If a linear axis overruns, its carriage must hit something solid before it leaves the rail. Each axis has one such stop at either end, 720 a year in all. Datum: the rail's middle line and the channel's floor.

- Floor: aluminium, 8 mm thick, accessible from above during assembly.
- A shoulder stands up from the floor 7.5 mm to one side of the rail line.
- The carriage carries a rubber buffer, 20 mm in diameter, its axis 33 mm above the floor and 2.5 mm from the rail line, away from the shoulder.
- Impact: 2 kN along the rail.
- Room: 55 mm high; 18 mm from the rail line on the open side, where a belt runs.

The buffer needs a flat face that covers it, and the floor has to take the tipping. A solid block of 6061-T6, milled from plate, does both.

It is 43 mm high and 20 mm wide, so face and buffer end at the same height and width. One side bears on the shoulder, which squares the block to the rail.

Two M5 screws go right down through it into the 8 mm floor, 12 mm apart along the rail. They lie on the rail line, 2.5 mm off the block's middle, so their threads fall in one row with the rail's. The block is 24 mm long. When hit, it tips about its outer edge with 2 kN x 33 mm = 66 N m. The inner screw then takes 66,000 / (18 + 2) = 3.3 kN, less than half of what an M5 of class 8.8 holds.

The part in FreeCAD (millimetres):

```python
"""Stop block. Its origin is the middle of its underside, on the channel's floor; x runs along the rail, whose middle line lies at y = -2.5.

RAIL_Y and STOP_Y count from the channel's middle.
"""

import FreeCAD as App
import Part
from FreeCAD import Vector


def pm(half, middle=0):
    return (middle - half, middle + half)


def grid(first, second):
    return [(a, b) for a in first for b in second]


CLEAR = {3: 3.4, 4: 4.5, 5: 5.5, 6: 6.6, 8: 9}
RAIL_Y = -19
RAIL_15 = dict(w=15, h=15, waist=11, pitch=60, screw=4, head=7.5, sink=5.3, top=28, gap=4.3, wide=34, long=61.4, steel=39.4, holes=26, deep=5)
STOP_L, STOP_W, STOP_H = 24, 20, 43
STOP_Y = RAIL_Y + (STOP_W - RAIL_15["w"]) / 2  # against the rail's shoulder
STOP_HOLES = grid(pm(6), (RAIL_Y - STOP_Y,))


stop = Part.makeBox(STOP_L, STOP_W, STOP_H, Vector(-STOP_L / 2, -STOP_W / 2, 0))
stop = stop.makeFillet(0.5, [e for e in stop.Edges if e.BoundBox.YLength > STOP_W / 2])
for x, y in STOP_HOLES:
    stop = stop.cut(Part.makeCylinder(CLEAR[5] / 2, STOP_H, Vector(x, y, 0)))

result = stop
Part.show(result)
```
